Please design the connection that joins a KF25 vacuum line to our pump's aluminium body. Measure from the port's face. Inward, the port has a 24.6 bore for 3 mm, with a lead-in, then an M24 x 1 thread; a fixed ring may stand 10.5 mm in. Outward, a standard KF25 flange is needed: 40 outside, a recess 26.2 x 2.5, a 3 mm rim and a 15 degree back, with a tube of 28 at most so that the clamp fits. The joint must hold high vacuum with a 21 x 2 O-ring. Hoses are clamped and unclamped often. At one of the three ports on each pump, a strainer disc 18.7 x 0.3 sits at the inner end, held by a circlip for a 19 bore (groove 20 x 1.1). Use one part for all ports; that makes 6,000 a year.

Clamps wear the flange's cone, so I choose 304 stainless, turned from bar with the thread and seal groove.

The stub reaches 9 mm into the port, 1.5 short of the ring behind it, and stands 19 mm out. The O-ring sits in a groove 1.55 deep under the 24.6 bore, so its 2 mm cord is squeezed by 22%. It seals outside the thread, which therefore need not be tight. The groove leaves 1.75 mm of wall over an 18 mm bore.

The tube is 27 outside, within the clamp's 28. Inside, the bore widens toward the flange. Every stub has the 19 mm strainer seat and circlip groove at its inner end, since one turned part is simpler to stock than two.

A round tube gives a wrench no grip, so three holes, 2.5 across and 2 deep, take a pin spanner.

The model, in CadQuery:

```python
"""Port stub."""

from math import radians, tan
import cadquery as cq

STUB_L, STUB_R, STUB_BORE_R, SPIGOT_L = 19, 13.5, 9, 9
KF_R, KF_RECESS_R, KF_RECESS, KF_RIM, KF_TAPER = 20, 13.1, 2.5, 3, 15
PORT_THREAD = 24
PORT_SEAL_D = 24.6
PORT_SEAL_L = 3
SPANNER_D, SPANNER_AT, SPANNER_DEPTH = 2.5, 6, 2
STRAINER_R = 9.5
STRAINER_T = 0.3
STRAINER_AT = -SPIGOT_L + 3.1


def profile(*points):
    """A closed (radius, height) outline, to be revolved about Z."""
    return cq.Workplane("XZ").polyline(points).close()


def band(r0, r1, z0, z1):
    return profile((r0, z0), (r1, z0), (r1, z1), (r0, z1))


CUP_GROOVE = (1.55, 3)
KF_NECK = STUB_L - KF_RIM - (KF_R - STUB_R) * tan(radians(KF_TAPER))
STUB_OUTSIDE = [(PORT_THREAD / 2 - 0.7, -SPIGOT_L), (PORT_THREAD / 2, -SPIGOT_L + 0.7), (PORT_THREAD / 2, -PORT_SEAL_L),
                (PORT_SEAL_D / 2 - CUP_GROOVE[0], -PORT_SEAL_L), (PORT_SEAL_D / 2 - CUP_GROOVE[0], 0), (STUB_R, 0),
                (STUB_R, KF_NECK), (KF_R, STUB_L - KF_RIM), (KF_R, STUB_L - 0.3), (KF_R - 0.3, STUB_L)]
STUB_MOUTH = [(KF_RECESS_R, STUB_L), (KF_RECESS_R, STUB_L - KF_RECESS), (12, STUB_L - KF_RECESS), (11.5, KF_NECK - 4), (STUB_BORE_R, SPANNER_AT - 1)]
STUB_TAIL = [(STRAINER_R, -SPIGOT_L), (STRAINER_R, STRAINER_AT), (STUB_BORE_R, STRAINER_AT)]
CLIP_Z, CLIP_GROOVE_R = STRAINER_AT - STRAINER_T - 1, 10
CLIP_GROOVE = (CLIP_Z - 0.1, CLIP_Z + 1)

stub = profile(*STUB_OUTSIDE, *STUB_MOUTH, *STUB_TAIL[::-1]).revolve(360, (0, 0, 0), (0, 1, 0))
stub = stub.cut(band(STRAINER_R, CLIP_GROOVE_R, *CLIP_GROOVE).revolve(360, (0, 0, 0), (0, 1, 0)))

spanner_hole = (
    cq.Workplane("YZ", origin=(STUB_R, 0, SPANNER_AT))
    .circle(SPANNER_D / 2)
    .extrude(-SPANNER_DEPTH)
)
for i in range(3):
    stub = stub.cut(spanner_hole.rotate((0, 0, 0), (0, 0, 1), 90 + 120 * i))

result = stub
```
